The saw's control desk has a small compartment for an oil valve. Its hose fittings are tightened through an opening in the desk's back, which then has to be shut to IP54. Design the cover for it.

From the opening's centre, seen from behind the saw's front wall:
- The opening is 84 mm wide and 100 high, in flat 2 mm sheet.
- M4 nuts are welded inside the sheet at ±50 across and ±40 up and down.
- The desk's nearer side edge is 63 mm away, and the rim of the saw's base is 75 mm below.
- A 1 mm rubber gasket lies between sheet and cover.

When the saw frame comes down, its sheet guard passes 10 mm behind the desk's back, right across this place. Coolant splashes there. The cover is opened only for work on the hoses. 300 a year.

With a guard passing 10 mm away, the cover has to be flat. It is a plain plate of 1.5 mm DC01, laser-cut and painted. Gasket, plate and the 2.2 mm heads of M4 button screws add up to 4.7 mm, which leaves 5.3 mm to the guard.

The plate is 116 mm wide and 120 high with 6 mm corners. It laps the sheet by 16 mm at the sides, where the screws are, and by 10 mm above and below, so the gasket has a closed seat all round. It ends 5 mm inside the desk's edge and 15 mm above the base's rim.

Four 4.5 mm holes match the nuts. They lie 8 mm outside the opening, so the nuts do not narrow the way for a spanner. A hinge or a folded edge would only use up depth on a cover that is seldom opened.

The model, in FreeCAD:

```python
"""Valve hatch. Drawn from the saw's origin, not the opening's centre, which lies at x = -396, z = 595.

x runs toward the desk's nearer side edge and z up; y = 0 is the face on the gasket, and y points to the guard.
"""

import FreeCAD as App
import Part
from FreeCAD import Vector

SHEET = 1.5
VALVE_HATCH_AT = (-396, 595)
VALVE_HATCH = (84, 100)
METRIC = {4: (0.7, 4.5, 7, 3, 7, 2.8, 3.2), 5: (0.8, 5.5, 8.5, 4, 8, 3.5, 4.7), 6: (1, 6.6, 10, 5, 10, 4, 5.2), 8: (1.25, 9, 13, 6, 13, 5.3, 6.8),
          10: (1.5, 11, 16, 8, 16, 6.4, 8.4), 12: (1.75, 13.5, 18, 10, 18, 7.5, 10.8), 16: (2, 17.5, 24, 14, 24, 10, 14.8), 20: (2.5, 22, 30, 17, 30, 12.5, 18)}
Y = Vector(0, 1, 0)


def about(middle, size):
    return middle - size / 2, middle + size / 2


def grid(middle, du, dv):
    return [(u, v) for u in about(middle[0], du) for v in about(middle[1], dv)]


VALVE_HATCH_SCREWS = grid(VALVE_HATCH_AT, VALVE_HATCH[0] + 16, VALVE_HATCH[1] - 20)
VALVE_HATCH_EDGE = about(VALVE_HATCH_AT[0], VALVE_HATCH[0] + 32), about(VALVE_HATCH_AT[1], VALVE_HATCH[1] + 20), 6

(x0, x1), (z0, z1), r = VALVE_HATCH_EDGE
hatch = Part.makeBox(x1 - x0, SHEET, z1 - z0, Vector(x0, 0, z0))
hatch = hatch.makeFillet(r, [e for e in hatch.Edges if e.BoundBox.YLength > SHEET / 2])

holes = [Part.makeCylinder(METRIC[4][1] / 2, SHEET + 2, Vector(x, -1, z), Y) for x, z in VALVE_HATCH_SCREWS]
hatch = hatch.cut(holes)

result = hatch
Part.show(result)
```
